A swinging wire handle needs a bearing at each end on a flat drawer front, 1.0 mm stainless sheet. Design that bearing; it also keeps the handle from coming off.

The wire is 3 mm thick and its end lies level along the front. From the bearing's centre, the end reaches 4 mm toward the middle of the drawer. On the other side the handle's leg turns off, its near face 7.5 mm away. A label holder begins 9 mm away on the middle side. The handle's bar passes 20 mm above or below the centre, and the freezer door closes 6 mm off the front.

Each bearing takes half of a 100 N jerk, straight out from the front. Otherwise the handle must fall by its own few grams of weight, also at -86 °C. The part is washed and autoclaved. 6,000 a year.

Trapping the wire between a strap and the drawer front makes the bearing from one piece. The strap is stamped from 0.8 mm stainless steel 304 in a progressive die and spot welded through a foot above and below the loop.

The loop is 3.6 mm wide and 4 mm deep inside, loose enough for the wire to drop freely. Outside it stands 4.8 mm off the front, 1.2 mm short of the door. The strap is 11 mm wide, which leaves 2 mm to the handle's leg, and 30 mm long with round ends, 5 mm clear of the bar.

The welds sit 17 mm apart. A jerk puts 25 N on each foot, 4.8 mm from the weld's edge: 120 N·mm on 11 x 0.8²/6 = 1.17 mm³, or 102 MPa if the load is even. The leg pulls from one side, though, so I expect local yield below the full jerk. That needs a test.

The part in FreeCAD (millimetres):

```python
"""Clip. Lies on its feet; the wire runs through the loop along x."""

import FreeCAD as App
import Part
from FreeCAD import Vector

SHEET = 0.6
CLIP_T = 0.8
WELD_D, WELD_DENT = 3, SHEET / 10  # the electrodes press these dents when the pieces are welded in their jigs; nothing cuts them
CLIP_WELD_PITCH = 17
WIRE = 3
CLIP_L = 30
CLIP_W = 11
LOOP, LOOP_H = WIRE + 0.6, WIRE + 1  # inside; loose enough for the handle to fall by itself

# Bent sheet, oversize in length and width; the outline trims it
y, z = LOOP / 2 + CLIP_T, LOOP_H + CLIP_T
section = [
    (-CLIP_L, CLIP_T), (-y, CLIP_T), (-y, z), (y, z), (y, CLIP_T), (CLIP_L, CLIP_T),
    (CLIP_L, 0), (LOOP / 2, 0), (LOOP / 2, LOOP_H), (-LOOP / 2, LOOP_H), (-LOOP / 2, 0), (-CLIP_L, 0),
]
points = [Vector(-CLIP_W, py, pz) for py, pz in section]
clip = Part.Face(Part.makePolygon(points + points[:1])).extrude(Vector(2 * CLIP_W, 0, 0))

# Bends: radius CLIP_T inside, 2 * CLIP_T outside
for radius, heights in ((CLIP_T, (CLIP_T, LOOP_H)), (2 * CLIP_T, (0, z))):
    bends = []
    for e in clip.Edges:
        c = e.CenterOfMass
        if abs(c.x) < 0.01 and abs(c.y) < y + 0.01 and any(abs(c.z - h) < 0.01 for h in heights):
            bends.append(e)
    clip = clip.makeFillet(radius, bends)

# Outline with round ends
x, s = CLIP_W / 2, (CLIP_L - CLIP_W) / 2
outline = Part.Wire([
    Part.LineSegment(Vector(x, -s, 0), Vector(x, s, 0)).toShape(),
    Part.Arc(Vector(x, s, 0), Vector(0, CLIP_L / 2, 0), Vector(-x, s, 0)).toShape(),
    Part.LineSegment(Vector(-x, s, 0), Vector(-x, -s, 0)).toShape(),
    Part.Arc(Vector(-x, -s, 0), Vector(0, -CLIP_L / 2, 0), Vector(x, -s, 0)).toShape(),
])
clip = clip.common(Part.Face(outline).extrude(Vector(0, 0, LOOP_H + CLIP_T)))

# Weld spots
for side in (-1, 1):
    spot = Vector(0, side * CLIP_WELD_PITCH / 2, CLIP_T - WELD_DENT)
    clip = clip.cut(Part.makeCylinder(WELD_D / 2, WELD_DENT, spot))

result = clip.removeSplitter()
Part.show(result)
```
